- Holds a track wheel on its axle and covers the axle's end.
- Datum: the wheel's outer web face, on the axle's centre line.
- The axle is 15 in diameter, ends 0.5 mm below the face, and has an M6 thread 16 deep.
- The wheel has four M3 threads, 6.5 deep, on a 25 circle.
- The cap must stay inside the wheel's recess: 83 in diameter, 14 deep.
- Pull: up to 800 N outward when the vehicle skids round on the spot.
- Stones and step edges scrape past; mud and water.
- Removed with hex keys when a wheel is changed.
- Needed: 320 a year.

One M6 screw carries the 800 N easily. The cap has to pass that clamp force to the wheel across the 0.5 mm gap over the axle's end, so it is a solid disc: 35 mm across and 11 thick, turned from 6061-T6 bar and drilled.

Four M3 screws tie it to the wheel as well, so the cap can't turn on the wheel. But no key holds the wheel on the axle: if it creeps there, the cap goes with it and can work the central screw loose. So the M6 screw goes in with medium-strength thread lock, which a hex key still undoes.

All five heads are countersunk and leave a flat face. It lies 3 mm inside the recess, where step edges don't reach it. Between the M6 head and the M3 heads 2.4 mm of metal remain, and 1.1 mm between these and the edge's chamfer.

An M6 × 25 screw then has 13.5 mm in the axle, and M3 × 16 screws have 5 mm in the wheel.

CAD program (FreeCAD, mm):

```python
"""Hub cap."""

from math import cos, radians, sin

import FreeCAD as App
import Part
from FreeCAD import Vector


def polar(radius, angle, centre=(0, 0)):
    return centre[0] + radius * cos(radians(angle)), centre[1] + radius * sin(radians(angle))


def ring(diameter, count, start=0, centre=(0, 0)):
    return [polar(diameter / 2, start + 360 * k / count, centre) for k in range(count)]


CLEAR = {3: 3.4, 4: 4.5, 5: 5.5, 6: 6.6, 8: 9, 10: 11, 12: 12.5}
SUNK_HEAD = 2.24  # ISO 10642, times d
LEAD_IN = 0.5
HUB_CAP_T = 11
HUB_CAP_SCREWS = ring(25, 4, 45)


def drilled(body, places, diameter, depth):
    for x, y in places:
        body = body.cut(Part.makeCylinder(diameter / 2, depth, Vector(x, y, HUB_CAP_T - depth)))
    return body


def coned(body, places, mouth, diameter, depth):
    body = drilled(body, places, diameter, depth)
    height = (mouth - diameter) / 2
    for x, y in places:
        body = body.cut(Part.makeCone(diameter / 2, mouth / 2, height, Vector(x, y, HUB_CAP_T - height)))
    return body


def countersunk(body, places, size, depth):
    return coned(body, places, SUNK_HEAD * size, CLEAR[size], depth)


cap = Part.makeCylinder(35 / 2, HUB_CAP_T)
cap = cap.makeChamfer(LEAD_IN, [e for e in cap.Edges if isinstance(e.Curve, Part.Circle)])
cap = countersunk(cap, [(0, 0)], 6, HUB_CAP_T)
cap = countersunk(cap, HUB_CAP_SCREWS, 3, HUB_CAP_T)

result = cap
Part.show(result)
```
